The spray tank of our tracked sprayer is a welded box, and this is its rear wall. It also carries the spray gear. Lengths run forward from the tank's rearmost face, heights up from the ground, widths from the middle.

- **Side sheets:** inner faces 647 mm apart.
- **Top sheet:** meets this piece at 265, height 608.5.
- **Floor sheet:** meets it at 250, height 157.5.
- **Drain:** ball valve of 19 mm bore in the floor sheet's upright at 250, width 200, height 176.
- **Spray gear:** ten M6 weld studs at height 500. Width and length: ±250, 11; −193, −68, 94, 227 and ±300, all at 174; −50 and 86 at 250.
- **Frame:** begins at 275, below height 204.
- **Ground clearance:** at least 130.

The tank is filled to height 610 with copper or sulphur mixes. It must not leak or trap residue. We build 150 a year.

Every joint in a tank can leak, so the whole rear is one sheet: riser, ledge, back, sloped lower corner and sump floor, with four bends across its full width. Only its edges, the ten studs and a drain socket are welded. It is 647 mm wide and fits between the side sheets.

304 stands up to the mixes and welds well by TIG. At 150 a year, laser and press brake need no special tool.

The 1.5 mm sheet is pressed hardest at the sump's floor, a strip 200 mm from bend to weld. Under 454 mm of water it sees 0.0045 MPa: 0.0045 × 200² / 12 = 15 N mm per mm of width, and 6 × 15 / 1.5² = 40 MPa.

The ledge lies at 500, with ten 6.2 mm holes that place the studs before welding. The sump floor, at 160 by its rear bend and 156 at its front edge, keeps the ground clearance and lets the last of the mix gather below the frame's top.

With the ball valve as its only outlet, a level sump floor would trap residue. The drain's bore starts at 176 − 9.5 = 166.5, which is 9 mm above the sheet's inner face: 197 × 647 × 9 = 1.15 million mm³, so over a litre would stay behind. So the floor falls forward by 4 mm, and at length 225, width 0, it has a 22.3 mm hole for a G3/8 socket, welded in flush with the inside and shut by a plug on a sealing ring. The two may reach 20 mm below the sheet, which leaves 136 to the ground.

Ahead of the socket's 15 mm bore, 250 − 225 − 7.5 = 17.5 mm of floor lie lower, by 17.5 × 4 / 200 = 0.35 mm at most: 17.5 × 0.35 / 2 × 647 = 2,000 mm³, so 2 mL stay, as a film that rinsing thins out.

The side sheets' designer is asked to raise their corner at length 50 from 156 to 160, to meet the rear bend.

The model, in CadQuery:

```python
"""Tank back."""

import cadquery as cq

SIDES = (-1, 1)  # left, right
SKIN = 1.5
TAB_X = 250
TAB_Y = 11
TANK_X = 325
TANK_TOP = 610
LEDGE_Z = 500
STEP_Y = 265
UNDERCUT = ((0, 308), (50, 160))
SUMP_Y = 250
SUMP_Z = 156  # the sump's floor falls forward to this
PLUG_Y = 225
PLUG_HOLE = 22.3  # for a welded socket G3/8, shut by a plug
TANK_IN = TANK_X - SKIN
BAR_Y = 146
STAND_X = (-215, -90, 72, 205)
STAND_STUD = (22, 28)
STAY_STUD_X = 300
BANK_Y = 222
BANK_STUDS = [(x, BANK_Y + 28) for x in (-50, 86)]


def beside(line, t):
    """The corners of a line that runs at a distance t to the left of this one."""
    points = [cq.Vector(*p) for p in line]
    normals = [cq.Vector(0, 0, 1).cross(b - a).normalized() for a, b in zip(points, points[1:])]
    pairs = zip(normals[:1] + normals, normals + normals[-1:])
    return [(p + (m + n) * (t / (1 + m.dot(n)))).toTuple()[:2] for p, (m, n) in zip(points, pairs)]


def bend(sheet, corners, r):
    """Round the edges along X that pass through these corners of the section."""
    places = [cq.Vector(0, y, z) for y, z in corners]
    return sheet.edges("|X").filter(lambda e: any((e.Center() - p).Length < 0.01 for p in places)).fillet(r)


TANK_BACK = [(STEP_Y, TANK_TOP - SKIN), (STEP_Y, LEDGE_Z), (0, LEDGE_Z), *UNDERCUT, (SUMP_Y, SUMP_Z)]
STUDS = [(s * TAB_X, TAB_Y) for s in SIDES] + [(x + STAND_STUD[0], BAR_Y + STAND_STUD[1]) for x in STAND_X] + [(s * STAY_STUD_X, BAR_Y + STAND_STUD[1]) for s in SIDES] + BANK_STUDS

# the first bend turns away from the metal's side, the others toward it
inside = beside(TANK_BACK, SKIN)
back = cq.Workplane("YZ").polyline(TANK_BACK + inside[::-1]).close().extrude(TANK_IN, both=True)
back = bend(back, [inside[1], *TANK_BACK[2:-1]], 2 * SKIN)
back = bend(back, [TANK_BACK[1], *inside[2:-1]], SKIN)

studs = cq.Workplane("XY", origin=(0, 0, LEDGE_Z)).pushPoints(STUDS).circle(6.2 / 2).extrude(3, both=True)
# lets out what lies below the drain valve's bore
plug = cq.Workplane("XY", origin=(0, PLUG_Y, SUMP_Z)).circle(PLUG_HOLE / 2).extrude(8, both=True)

result = back.cut(studs).cut(plug)
```
